- Holds the pivot of a sprung wheel arm in a delivery robot's welded frame, one left and one right; 600 a year.
- Datum: floor, midway between the drive wheels; x forward, mm. Left side given.
- Stands between the bottom plate, top at 29.2, and a rail, underside at 197.5, which covers y 90 to 120.
- Pivot axis along y, at x −160 and 58 high. The pin is 16 in diameter with 0.04 play and sticks out on the outboard side, where the arm swings on it.
- The arm's bush starts at y 130.5. Inboard of y 90 must stay free for the battery.
- The arm loads the pin with up to 310 N, vertical and fore-and-aft together, acting as far out as y 190.

The pin is held on one side only, so the bracket has to grip it at two places well apart and resist being twisted. A square tube does both. I use 40 x 40 x 3 in S235, sawn to 168.3 mm and welded to plate and rail. It fills y 90 to 130 and leaves 0.5 mm to the bush.

The two walls hold the pin 37 mm apart, centre to centre. With 310 N acting 80 mm from the tube's middle, the outer wall takes 310 x 98.5 / 37 = 825 N. On 16 x 3 mm that is 17 MPa. The twist of at most 25 N m gives about 3 MPa of shear in the closed section; a single upright plate would have little to set against it.

Welding pulls the tube, so the 16 mm holes are reamed through both walls afterwards, in line. A 0.5 mm lead-in at each mouth helps the pin in.

The part in build123d (millimetres):

```python
"""Pivot bracket. The origin is on the floor under the tube's middle: x -160, y 110 from the brief's datum, on the left side."""

from functools import cache
from build123d import *

DECK_TOP, DECK_T = 220, 2.5
SKIN_T = 1.2
SKIRT_LOW = 25
FRAME_TOP = DECK_TOP - DECK_T
PAN_T = 3
TUBE_H = 20
TUBE_WALL = 2
TUBE_R = 3
PAN_LOW = SKIRT_LOW + SKIN_T
PAN_TOP = PAN_LOW + PAN_T
RAIL_LOW = FRAME_TOP - TUBE_H
PIVOT_Z = 58
PIN_D = 16
BRACKET_W, BRACKET_WALL, BRACKET_R, LEAD_IN = 40, 3, 6, 0.5
SIDES = (1, -1)  # left, right


def pivot_bore(d, near, far):
    """A reamed hole between two mouths, with a lead-in at each."""
    way = Vector(far) - Vector(near)
    with Locations(Plane(near, z_dir=-way), Plane(far, z_dir=way)):
        CounterSinkHole(d / 2, d / 2 + LEAD_IN, depth=way.length / 2, counter_sink_angle=90)


def level(z):
    return Plane.XY.offset(z)


def tube_section(w, h, wall=TUBE_WALL, r=TUBE_R):
    with BuildSketch() as section:
        RectangleRounded(w, h, r)
        RectangleRounded(w - 2 * wall, h - 2 * wall, r - wall, mode=Mode.SUBTRACT)
    return section.sketch


@cache
def make_pivot_bracket():
    """A square post from the bottom plate up to the rail; the pivot pin sits in both its walls."""
    with BuildPart() as bracket:
        extrude(level(PAN_TOP) * tube_section(BRACKET_W, BRACKET_W, BRACKET_WALL, BRACKET_R), RAIL_LOW - PAN_TOP)
        pivot_bore(PIN_D, *[(0, s * BRACKET_W / 2, PIVOT_Z) for s in SIDES])
    return bracket.part


result = make_pivot_bracket()
```
